- Surrounds the fixed window of a car's right front door, above the door skin.
- Datum: x from the front axle, z from the road, y to the right. At x = 1,200 the car's side stands at y = 826 (z = 1,140) and 752 (z = 1,300).
- Door skin, 0.8 mm: its top edge rises from z = 1,055 at x = 590 to 1,095 at x = 1,738. The frame joins it from behind.
- Door inner panel, 1.2 mm: its back stands at y = 830 and ends at z = 982.
- Door outline above: through about (1,000, 1,316), (1,330, 1,445) and (1,850, 1,513), with a 4 mm shut line.
- Clear window: from x = 800 to 1,765, with its top edge through about (1,020, 1,293) and (1,340, 1,414).
- Glass: 4 mm, 3.6 kg, fixed to the inside, needing 10 mm of lap.
- Door mirror, 1.2 kg: two M6 screws at x = 784 and 828, z = 1,050, with its lead between them.
- A rubber door seal presses on the inside with 5 N per 100 mm.
- 500 a year.

Over the window only about 27 mm remains between glass opening and door edge, and no inner panel backs it. I therefore make the frame 2 mm thick, against the skin's 0.8 mm. DC01 suits the curved draw. It is pressed from a laser-cut blank, because the side leans in by about 25° and also curves along the car.

The frame follows the car's side just under the skin's thickness, so its foot slips behind the skin. There it laps by roughly 26 to 31 mm, enough for a row of welds. Its outer edge stays 3 mm inside the shut line's centre.

The narrow rail gives the glass its 10 mm of bonding lap and keeps some 17 mm of steel beyond. Three 9 mm holes at the front corner pass the mirror's screws and lead. The M6 screws have room to settle, so the mirror aligns to the skin.

The 0.8 mm skin alone can't hold the frame upright, and the inner panel ends 45 to 79 mm below its foot. Above the foot the seal pushes with about 75 N at a mean height of 260 mm, or 20 N m. Reckoned as flat sheet 1,140 mm wide, 60 mm of free skin would tilt by over 6°, which is more than 40 mm at the top, and the seal would open. From x = 900 to 1,520 I therefore fold a strip of the frame's own 2 mm sheet in from the foot. It spans about 70 mm, laps 17 mm down the outer face of the inner panel, and is welded along that panel's top edge from the cabin side. Reckoned as hinged at the inner panel, it tilts by about 0.3° under the 20 N m, which is under 3 mm at the top; 1.2 mm sheet would still give 11 mm. The strip adds about 0.9 kg.

CAD program (CadQuery, mm):

```python
"""Right front window frame."""

import math
import cadquery as cq

WHEELBASE = 2750
SKIN = 0.8
GAP = 4
ARCHES = ((-15, 350, 410), (WHEELBASE, 335, 400))  # centre x, centre z, radius of the opening
ARCH_CROWNS = (10, 0)  # a front flare swells at its crown, over the steered tyre
HANDLES = ((1520, 905), (2480, 940))  # x, z


def curve(*rows):
    """A fair line through rows of (place, value): a natural cubic spline that runs on straight at its ends."""
    xs, ys = zip(*rows)
    n, h = len(xs), [b - a for a, b in zip(xs, xs[1:])]
    bend, lean = [0.0] * n, [0.0] * n
    for i in range(1, n - 1):
        pivot = 2 * (h[i - 1] + h[i]) - h[i - 1] * lean[i - 1]
        lean[i] = h[i] / pivot
        bend[i] = (6 * ((ys[i + 1] - ys[i]) / h[i] - (ys[i] - ys[i - 1]) / h[i - 1]) - h[i - 1] * bend[i - 1]) / pivot
    for i in range(n - 2, 0, -1):
        bend[i] -= lean[i] * bend[i + 1]
    slope = [(ys[i + 1] - ys[i]) / h[i] - h[i] * (2 * bend[i] + bend[i + 1]) / 6 for i in range(n - 1)]
    last = slope[-1] + h[-1] * bend[-2] / 2

    def value(x):
        i = sum(a <= x for a in xs) - 1
        if i < 0:
            return ys[0] + slope[0] * (x - xs[0])
        t = x - xs[i]
        if i == n - 1:
            return ys[i] + last * t
        return ys[i] + t * (slope[i] + t * (bend[i] / 2 + t * (bend[i + 1] - bend[i]) / (6 * h[i])))

    return value


def ease(v, start, end):
    """0 at start, 1 at end, and an S between."""
    t = min(max((v - start) / (end - start), 0), 1)
    return t * t * t * (10 + t * (6 * t - 15))


def ridge(v, half):
    return ease(abs(v), half, 0)


def blend(a, b, size):
    """The larger of a and b, with the corner between them rounded."""
    near = max(size - abs(a - b), 0) / size
    return max(a, b) + near**3 * size / 6


FLANK = curve((100, 850), (250, 884), (400, 900), (600, 910), (800, 917), (900, 914), (980, 896), (1060, 862), (1140, 826), (1300, 752), (1500, 640), (1700, 505))  # z, half width
WAIST = curve((-900, 40), (-400, 14), (200, 2), (1400, 0), (2500, 2), (3000, 8), (3600, 55))  # x, how far the flank draws in
BELT = curve((-900, 960), (0, 1015), (560, 1052), (1200, 1080), (1750, 1098), (2400, 1120), (3600, 1150))  # x, z of the window sills
BONNET = curve((-1000, 835), (-820, 925), (-700, 972), (-500, 1036), (-200, 1100), (100, 1137), (400, 1156), (900, 1160))  # x, z on the centre line
ROOF = curve((0, 900), (380, 1132), (800, 1358), (1150, 1503), (1340, 1556), (1600, 1597), (1900, 1613), (2300, 1604), (2800, 1550), (3200, 1476), (3700, 1360))
NOSE = curve((100, -815), (230, -872), (330, -884), (450, -890), (540, -892), (620, -880), (750, -876), (850, -858), (950, -815), (1100, -720))  # z, x on the centre line
NOSE_SWEEP = curve((-220, 13), (0, 0), (220, 13), (400, 50), (500, 84), (600, 128), (700, 184), (800, 256), (900, 350))  # y, how far the nose falls back
TAIL = curve((150, 3450), (330, 3552), (520, 3590), (680, 3582), (790, 3556), (950, 3552), (1070, 3534), (1160, 3488), (1300, 3374), (1450, 3226), (1700, 2940))
SCALLOP = curve((500, 800), (650, 690), (850, 545), (1200, 520), (1700, 560), (2200, 690), (2400, 760))  # x, z of the light catcher in the doors


def flank(x, z):
    """Half the width."""
    y = FLANK(z - (BELT(x) - 1080) * ease(z, 500, 1000)) - WAIST(x) - 90 * ease(x, 2100, 3700) * ease(z, 1000, 1500)
    for (cx, cz, r), swell in zip(ARCHES, ARCH_CROWNS):
        y += (19 + swell * ridge(x - cx, 300)) * ease(math.hypot(x - cx, max(z - cz, 0)), r + 190, r + 10)  # flares
    if 480 < x < 2420:
        y -= 20 * ease(x, 520, 900) * ease(x, 2400, 1900) * ease(z - SCALLOP(x), -70, 15) * ease(z - SCALLOP(x), 330, 0)
    for cx, cz in HANDLES:
        y -= 15 * ridge(math.hypot((x - cx) * 0.75, z - cz - 14), 72)  # finger dishes
    return y + 6 * ridge(z - BELT(x) + 140, 110) * ease(x, -200, 300)  # shoulder line


def crown(x, y):
    """The height of bonnet, windscreen and roof."""
    bonnet = BONNET(x) - y * y * (1.5e-4 + 0.2e-4 * ease(x, -300, -800)) - 45 * ease(x, 450, 900)
    bonnet += 11 * ridge(y - 420 - 0.17 * x, 120) * ease(x, -780, -450) + 5 * ridge(y, 130) * ease(x, 300, -300)  # swages
    return blend(bonnet, ROOF(x) - y * y * (1.35e-4 + 0.55e-4 * ease(x, 1600, 600)), 50)


def nose(y, z):
    return NOSE(z) + NOSE_SWEEP(y)


def body(x, y, z):
    """Below nought inside the body, above it outside."""
    y = abs(y)
    walls = blend(y - flank(x, z), 0.85 * (nose(y, z) - x), 210) if x < 1400 else blend(y - flank(x, z), 0.9 * (x + y * y * 1.7e-4 - TAIL(z)), 300 - 80 * ease(z, 900, 1250))
    return blend(walls, z - crown(x, y), 100 + 70 * ease(x, -800, -200) - 60 * ease(x, 300, 800))


def meet(form, start, way, guess=900.0):
    """How far a ray runs from inside a form to its skin."""
    off = lambda t: form(start[0] + t * way[0], start[1] + t * way[1], start[2] + t * way[2])
    near, far = guess - 20, guess + 20
    while (low := off(near)) > 0:
        near, far = near - 60, near
    while (high := off(far)) < 0:
        near, low, far = far, high, far + 60
    for _ in range(40):
        t = near - low * (far - near) / (high - low)
        if abs(miss := off(t)) < 1e-5:
            break
        near, low, far, high = (t, miss, far, high / 2 if abs(miss) > abs(low) / 2 else high) if miss < 0 else (near, low / 2 if miss > high / 2 else low, t, miss)
    return t


def spaced(start, end, step):
    count = max(round(abs(end - start) / step), 3)
    return [start + (end - start) * k / count for k in range(count + 1)]


def facing(form, at):
    """The outward normal of a form."""
    x, y, z = at
    return cq.Vector(form(x + 1, y, z) - form(x - 1, y, z), form(x, y + 1, z) - form(x, y - 1, z), form(x, y, z + 1) - form(x, y, z - 1)).normalized()


def finer(rows):
    """Rows of points, with a fair row added midway between each two."""
    lines = [[curve(*enumerate(values)) for values in zip(*column)] for column in zip(*rows)]
    return [[tuple(value(k / 2) for value in line) for line in lines] for k in range(2 * len(rows) - 1)]


def surface(sections, depth):
    """The fair face through the sections, at a depth under them."""
    rows = finer([[(at + step * depth).toTuple() for at, step in points] for points in sections])
    columns = finer(list(zip(*rows)))
    grid = [[cq.Vector(*at) for at in column] for column in columns]
    return cq.Face.makeSplineApprox(grid, tol=-1, minDeg=3, maxDeg=3)  # a tolerance below nought runs it through every point


def skin(sections, top, bottom):
    """What lies between two depths under the sections."""
    outer, inner = surface(sections, top), surface(sections, bottom)
    sides = [cq.Face.makeRuledSurface(a, b) for a, b in zip(outer.Edges(), inner.Edges())]
    return cq.Solid.makeSolid(cq.Shell.makeShell([outer, inner, *sides]))


FAIR = 9999  # a corner that is rounded as far as its sides allow


def turn_at(corners, k):
    """The ways back and on from a corner, and half the angle between them."""
    at = cq.Vector(*corners[k][:2])
    back, on = ((cq.Vector(*corners[(k + step) % len(corners)][:2]) - at) for step in (-1, 1))
    return back, on, max(min(back.getAngle(on), math.pi - 1e-6), 1e-6) / 2


def settled(corners):
    """Corners as (u, v, radius), with no radius larger than its sides allow."""
    out = []
    for k, c in enumerate(corners):
        back, on, half = turn_at(corners, k)
        out.append((c[0], c[1], min(c[2], 0.48 * min(back.Length, on.Length) * math.tan(half), 20000) if len(c) > 2 else 0))
    return out


def inset(corners, by):
    """The outline drawn in by so much; less than nought lets it out."""
    hand = math.copysign(1, sum(a[0] * b[1] - a[1] * b[0] for a, b in zip(corners, [*corners[1:], corners[0]])))
    out = []
    for k, (u, v, r) in enumerate(settled(corners)):
        back, on, half = turn_at(corners, k)
        convex, ahead = hand * math.copysign(1, on.cross(back).z), (on.normalized() - back.normalized()).normalized()
        move = cq.Vector(-ahead.y, ahead.x) * (hand * by / math.sin(half))
        out.append((u + move.x, v + move.y, r and max(r - convex * by, 2)))
    return out


def outline(plane, corners):
    """A closed wire on a workplane, through corners (u, v) or (u, v, radius)."""
    turns = []
    for k, (u, v, r) in enumerate(settled(corners)):
        back, on, half = turn_at(corners, k)
        at, back, on = cq.Vector(u, v), back.normalized(), on.normalized()
        start, end = at + back * (r / math.tan(half)), at + on * (r / math.tan(half))
        middle = at + (back + on).normalized() * (r / math.sin(half) - r) if r else at
        turns.append((r, *((p.x, p.y) for p in (start, middle, end))))
    path = plane.moveTo(*turns[-1][3])
    for r, start, middle, end in turns:
        path = path.lineTo(*start)
        if r:
            path = path.threePointArc(middle, end)
    return path.close()


def oblong(u0, v0, u1, v1, r=0):
    return [(u0, v0, r), (u1, v0, r), (u1, v1, r), (u0, v1, r)]


def prism(corners):
    """An outline in (x, z), pushed through the left side of the car."""
    return outline(cq.Workplane("XZ", origin=(0, -1000, 0)), corners).extrude(-700)


BOND = 0.08  # between faces that are bonded or lap-welded
HEM = SKIN + BOND
DOOR_FOOT = 255
WING_LINE = [(558, DOOR_FOOT), (545, 700, FAIR), (540, 950, FAIR), (590, 1055)]
SPLIT_LINE = [(1600, DOOR_FOOT), (1642, 450, FAIR), (1690, 760, FAIR), (1700, 960, FAIR), (1738, 1095)]
SPLIT_TOP = (1850, 1513)
FRONT_ARC = [(670, 1140, FAIR), (1000, 1322, FAIR), (1330, 1452, FAIR), (1620, 1504, FAIR)]
FRONT_DOOR = [*WING_LINE, *FRONT_ARC, SPLIT_TOP, *SPLIT_LINE[::-1]]
FRONT_LIGHT = [(800, 1092, 8), (815, 1180, 8), (1020, 1298, FAIR), (1340, 1420, FAIR), (1620, 1472, FAIR), (1765, 1478, 15), (1595, 1118, 15)]


def port(at, size=10):
    """A hole for a lead or a screw."""
    return oblong(at[0] - size / 2, at[1] - size / 2, at[0] + size / 2, at[1] + size / 2, 0.43 * size)


def flank_net():
    """Sections of the body around the front window, square to x. In each, rays fan out from the sill to the roof.
    Each point comes with its inward normal."""
    first, last, count = (-300, 170, 180), (-430, 900, 90), 68  # y, z, angle
    sections = []
    for x in spaced(330, 3450, 35):
        if not 440 < x < 1960:
            continue
        reach, points = 600.0, []
        for k in range(count + 1):
            y, z, angle = (a + (b - a) * k / count for a, b in zip(first, last))
            start, way = (x, y, z), (0, math.cos(math.radians(angle)), math.sin(math.radians(angle)))
            reach = meet(body, start, way, reach)
            at = [a + reach * b for a, b in zip(start, way)]
            points.append((cq.Vector(*at), facing(body, at) * -1))
        sections.append(points)
    low = min(j for points in sections for j, (at, _) in enumerate(points) if at.z > 994) - 2  # just under the frame's foot
    return [points[low:] for points in sections]


FRAME_T = 2
MIRROR_FOOT = (806, 1050)
INNER_Y, INNER_TOP = 831.2, 982  # the outer face of the door's inner panel, and its top edge
STRIP_ENDS, STRIP_LAP = (900, 1520), 17  # in x, clear of the mirror's fixings and the door seal; how far it laps on the inner panel


def window_frame():
    """Its foot laps behind the door's skin."""
    above = [(500, 1024), (2750, 1092), (3100, 1092), (3100, 1700), (500, 1700)]
    room = prism(inset(FRONT_DOOR, GAP / 2 + 1)).intersect(prism(above))
    for hole in (FRONT_LIGHT, *(port((MIRROR_FOOT[0] + s * 22, MIRROR_FOOT[1]), 9) for s in (-1, 0, 1))):
        room = room.cut(prism(hole))
    return cq.Workplane(obj=skin(flank_net(), HEM, HEM + FRAME_T)).intersect(room, clean=False)


def foot_strip():
    """Folded in from the frame's foot to the door's inner panel, and welded along that panel's top edge."""
    near, rims = -INNER_Y - BOND, []
    far = near - FRAME_T
    for x in spaced(*STRIP_ENDS, 155):
        z = 1024 + (x - 500) * 68 / 2250  # the frame's foot
        y = -meet(body, (x, 0, z), (0, -1, 0))
        section = [(near, INNER_TOP - STRIP_LAP), (near, INNER_TOP + 2, 5), (y + 3, z + 1.4), (y + 1.8, z - 0.6), (far, INNER_TOP + 1.5, 3), (far, INNER_TOP - STRIP_LAP)]
        rims.append(outline(cq.Workplane("YZ", origin=(x, 0, 0)), section).val())
    return cq.Workplane(obj=cq.Solid.makeLoft(rims, True))


def make_left_front_window_frame():
    return window_frame().union(foot_strip(), clean=False)


piece = make_left_front_window_frame()

result = piece.mirror("XZ")
```
